Toy wheels and gears are pushed on this shaft, the output of a small motor, made 100,000 times a year. It is driven at 3 : 1 by a ten-tooth pinion of module 0.3, 6.06 mm away, and gives 49 mN m, or up to 61 before a clutch slips, at no more than 70 rpm. With the underside of its gear teeth as datum, another gear turns just below z = -0.1 mm, and a fixed 1.3 mm pin comes up on the axis to z = 3.0. The housing leaves a 5.05 mm radius up to its ceiling at z = 3.2, and a 5.0 mm hole, chamfered 0.15 mm at its lower mouth, from there to its top at z = 4.4. Outside, the shaft is the standard toy cross, 4.8 mm over the tips with 1.8 mm arms, and must fully grip a wheel 4 mm thick. It bears 5 N sideways at its tip and 20 N in or out.

Wheel, journal and axle are one acetal moulding, greased where it runs. They lie in the same half of the mould, so they run true to each other.

The wheel has 30 teeth and a 9.51 mm tip circle, 0.29 mm inside the housing. The 4.9 mm journal runs in the 5.0 mm hole; below it a blind bore, 1.34 mm wide and 3.0 deep, runs on the pin. These two bearings take the side load.

The bore's floor rests on the pin's tip, so a push of 20 N presses 0.95 mm² with 21 MPa and never reaches the gears. A pull bears on a 6.2 mm ring, 0.15 mm under the ceiling.

The journal rises 0.6 mm out of the housing and keeps toy wheels off it. The cross above is 5.0 mm long, 4.5 of it at full section. A groove from below, 1.6 mm deep, cores the wheel's thick hub so that it sinks less. The journal above the bore stays solid and can still sink, so it is measured on the first shots, and its cavity opened until it comes out at 4.9 mm.

The part in build123d (millimetres):

```python
"""Output shaft. Cross axle, journal and the last wheel, moulded as one."""

from math import acos, cos, degrees, pi, radians, sin, tan
from build123d import *

STEP = 9.6
AXLE_D, AXLE_ARM, AXLE_OUT, AXLE_TIP_R = 4.8, 1.8, 5.6, 0.5
PLATE = 1.2
CORNER_R = 0.4
EDGE_R = 0.3
ROOT_R = 0.2
MESHES = [(0.2, 9, 38), (0.25, 10, 38), (0.25, 10, 38), (0.3, 10, 30)]
PRESSURE_ANGLE = 20
WHEEL_SHIFT = -0.15
WHEEL_ADDENDUM = 1
TOOTH_FORMS = [(1.3, 0.55, 0.09), (1.3, 0.55, 0.09), (1.2, 0.25, 0.03), (1.25, 0.55, 0.03)]
BOSS_Z = 3 * STEP
DECK_Z = 16.9
CEILING_Z, END_PLAY, TOP_PLAY = BOSS_Z - PLATE, 0.05, 0.15
FACES, WHEEL_GAPS = [0.8, 1, 3.7, 2.9], [0.5, 0.45, 0.6, 0.45]
WHEEL_Z = [DECK_Z + sum(WHEEL_GAPS[:mesh + 1]) + sum(FACES[:mesh]) for mesh in range(4)]
GATE_RADII, GATE_D, GATE_WELL_D, GATE_WELL_DEPTH, GATE_PIP_H = [2, 2.4, 3.85, 3.45], 0.5, 1, 0.2, 0.1
OUTPUT_PIN_D = 1.3
OUTPUT_PIN_L = 14.3
PIN_FOOT_L = 5.5
OUTPUT_PIN_Z = WHEEL_Z[1] - END_PLAY - PIN_FOOT_L
PIN_PLAY = 0.04
PIN_MOUTH = 0.15
JOURNAL_D = 4.9
COLLAR_H = 0.6
THRUST_D, GROOVE_D, GROOVE_DEPTH = 6.2, (3.3, 5.5), 1.6
SHAFT_BORE_DEPTH = OUTPUT_PIN_Z + OUTPUT_PIN_L - WHEEL_Z[3]
UP = (Align.CENTER, Align.CENTER, Align.MIN)
DOWN = (Align.CENTER, Align.CENTER, Align.MAX)


def level(z):
    return Plane.XY.offset(z)


def polar(radius, angle):
    return radius * cos(radians(angle)), radius * sin(radians(angle))


def edges_at(part, z):
    return part.edges().filter_by(Plane.XY).filter_by_position(Axis.Z, z - 0.01, z + 0.01)


def rims_at(part, z, diameter):
    return edges_at(part, z).filter_by(GeomType.CIRCLE).filter_by(lambda edge: abs(2 * edge.radius - diameter) < 0.005)


def teeth_outline(module, teeth, shift, addendum, dedendum, round_h, thinning):
    """Involute teeth with round roots; the first tooth points along +x."""
    pitch_r, pressure = module * teeth / 2, radians(PRESSURE_ANGLE)
    base_r = pitch_r * cos(pressure)
    tip_r, root_r = pitch_r + module * (addendum + shift), pitch_r - module * (dedendum - shift)
    foot_r = root_r + module * round_h
    start_r = max(base_r, foot_r)

    def half_angle(radius):
        roll = acos(min(base_r / radius, 1))
        return degrees((pi / 2 + 2 * shift * tan(pressure) - thinning) / teeth + tan(pressure) - pressure - tan(roll) + roll)

    step, foot, tip = 360 / teeth, half_angle(start_r), half_angle(tip_r)
    with BuildLine() as tooth:
        for side in (-1, 1):
            ThreePointArc(*[polar(r, side * half_angle(r)) for r in (start_r, (start_r + tip_r) / 2, tip_r)])
            if start_r > foot_r:
                Line(polar(foot_r, side * foot), polar(start_r, side * foot))
        Line(polar(tip_r, -tip), polar(tip_r, tip))
        ThreePointArc(polar(foot_r, foot), polar(root_r, step / 2), polar(foot_r, step - foot))
    with BuildSketch() as outline:
        with BuildLine():
            add([edge.rotate(Axis.Z, k * step) for k in range(teeth) for edge in tooth.edges()])
        make_face()
    return outline.sketch


def wheel_outline(mesh):
    module, _, teeth = MESHES[mesh]
    return teeth_outline(module, teeth, WHEEL_SHIFT, WHEEL_ADDENDUM, *TOOTH_FORMS[mesh])


def gate_wells(mesh):
    """Three wells in a wheel's underside keep the stubs of its gates below the face."""
    with BuildPart() as wells:
        with PolarLocations(GATE_RADII[mesh], 3):
            Cylinder(GATE_WELL_D / 2, GATE_WELL_DEPTH, align=UP)
        with Locations((0, 0, GATE_WELL_DEPTH)), PolarLocations(GATE_RADII[mesh], 3):
            Cylinder(GATE_D / 2, GATE_PIP_H, align=DOWN, mode=Mode.SUBTRACT)
    return wells.part


ring_z, collar_z, tip_z = (z - WHEEL_Z[3] for z in (CEILING_Z - TOP_PLAY, BOSS_Z + COLLAR_H, BOSS_Z + AXLE_OUT))
with BuildPart() as shaft:
    # Toy brick standard: cross axle with round flanks and a rounded tip
    with BuildSketch(level(collar_z)) as cross:
        Rectangle(JOURNAL_D, AXLE_ARM)
        Rectangle(AXLE_ARM, JOURNAL_D)
        fillet(cross.vertices().sort_by_distance((0, 0, 0))[:4], EDGE_R)
    extrude(amount=tip_z - collar_z)
    with BuildSketch(Plane.XZ) as envelope:
        Rectangle(AXLE_D / 2, tip_z, align=Align.MIN)
        fillet(envelope.vertices().group_by(Axis.Y)[-1].sort_by(Axis.X)[-1], AXLE_TIP_R)
    revolve(axis=Axis.Z, mode=Mode.INTERSECT)
    Cylinder(JOURNAL_D / 2, collar_z, align=UP)

    # The wheel, cored from below; its ring bears under the boss when the axle is pulled
    extrude(wheel_outline(3), FACES[3])
    Cylinder(THRUST_D / 2, ring_z, align=UP)
    fillet(rims_at(shaft, ring_z, JOURNAL_D), ROOT_R)
    with BuildSketch():
        Circle(GROOVE_D[1] / 2)
        Circle(GROOVE_D[0] / 2, mode=Mode.SUBTRACT)
    extrude(amount=GROOVE_DEPTH, mode=Mode.SUBTRACT)
    fillet(edges_at(shaft, GROOVE_DEPTH), CORNER_R)
    add(gate_wells(3), mode=Mode.SUBTRACT)

    # Blind bore: the output pin is the shaft's lower bearing, and its tip takes a push on the axle, which the gears never feel
    Cylinder((OUTPUT_PIN_D + PIN_PLAY) / 2, SHAFT_BORE_DEPTH, align=UP, mode=Mode.SUBTRACT)
    chamfer(rims_at(shaft, 0, OUTPUT_PIN_D + PIN_PLAY), PIN_MOUTH)

result = shaft.part
```
